Two toothed wheels pull cover film off a tape and push it out downward. Film tends to cling to the smaller wheel and wind onto it; this part must prevent that. Datum: the first fixing hole in the small wheel's lever, y up, z=0 at the lever's face, measured toward the wheels.
- Fixing: M2 screws at (0,0) and (−8,−4).
- Small wheel: centre (−15.2,11), tip radius 10.4, teeth from z=2.2 to z=12.6. It turns on the same lever.
- Large wheel: centre (−44,11), flange radius 21. The lever swings away from it by up to 9°.
- Film: 9.3 mm wide, leaving between the wheels.
- Load: only the film's push, a few newtons.
- The teeth must never touch it.
- 3,000 feeders a year, one in each.

Because it is screwed to the small wheel's own lever, the part keeps its distance from the teeth when the lever opens. That allows a close gap of 0.5 mm, which leaves film little room to follow the wheel round.

The load is slight, so 0.8 mm stainless 304 is enough. It is laser-cut, bent once and tumbled, so that no burr catches the film.

The flat part carries two 2.4 mm holes, which let the lip be set against the wheel before the screws are tightened. The lip is bent 90° and reaches z=12.6, so it covers nearly the whole width of the teeth. It stands upright below the wheel's centre and is 20 mm tall. Film that clings to the teeth meets its upper edge and is led down along its face.

The model, in FreeCAD:

```python
"""Deflector.

x and y run from the first hole, as in the brief, but z points away from the wheels:
z=0 is the sheet's face on their side, and the lever's face lies at z=0.8.
"""

import math

import FreeCAD as App
import Part
from FreeCAD import Vector

O = Vector(0, 0, 0)

DEFLECTOR_SCREWS = (Vector(311, -19, 0), Vector(303, -23, 0))
DEFLECTOR_T = 0.8


def outline(*corners, about=O):
    """A polygon of (x, y) or (x, y, radius) corners, with its origin at about."""
    corners = [(*c, 0)[:3] for c in corners]
    corners = [(Vector(x, y, 0) - about, radius) for x, y, radius in corners]
    ends = []
    arcs = []
    for i, (point, radius) in enumerate(corners):
        if not radius:
            ends.append((point, point))
            arcs.append(None)
            continue
        back = (corners[i - 1][0] - point).normalize()
        ahead = (corners[(i + 1) % len(corners)][0] - point).normalize()
        half = back.getAngle(ahead) / 2
        setback = radius / math.tan(half)
        start = point + back * setback
        end = point + ahead * setback
        middle = point + (back + ahead).normalize() * (radius / math.sin(half) - radius)
        ends.append((start, end))
        arcs.append(Part.Arc(start, middle, end).toShape())

    edges = []
    for i, arc in enumerate(arcs):
        if arc:
            edges.append(arc)
        edges.append(Part.LineSegment(ends[i][1], ends[(i + 1) % len(ends)][0]).toShape())
    return Part.Face(Part.Wire(edges))


def drill(shape, diameter, *points, about=O):
    """Through holes along z."""
    for point in points:
        base = point - about - Vector(0, 0, 1)
        shape = shape.cut(Part.makeCylinder(diameter / 2, DEFLECTOR_T + 2, base))
    return shape


origin = DEFLECTOR_SCREWS[0]
sheet = outline((297, -22), (297, -30), (316, -20.5, 3), (312.5, -14, 3), about=origin).extrude(Vector(0, 0, DEFLECTOR_T))

# Flange bent toward the wheels off the edge a-b, inside radius one thickness
a = Vector(297, -30, 0) - origin
b = Vector(297, -22, 0) - origin
up = Vector(0, 0, DEFLECTOR_T)
section = Part.Face(Part.makePolygon([a, b, b + up, a + up, a]))
bend = section.revolve(a - up, Vector(0, -1, 0), 90)

# x along a-b, y toward the wheels
shape = outline((0, 0), (8, 0), (11.1, 0.8), (11.1, 11, 0.5), (-9, 11, 2), (-9, 3, 1), (0, 1))
shape.Placement = App.Placement(
    a + Vector(-DEFLECTOR_T, 0, -DEFLECTOR_T),
    App.Rotation(Vector(0, 1, 0), Vector(0, 0, -1), Vector(-1, 0, 0), "ZXY"),
)
flange = shape.extrude(Vector(-DEFLECTOR_T, 0, 0))

deflector = sheet.multiFuse([bend, flange]).removeSplitter()
deflector = drill(deflector, 2.4, *DEFLECTOR_SCREWS, about=origin)

result = deflector
Part.show(result)
```
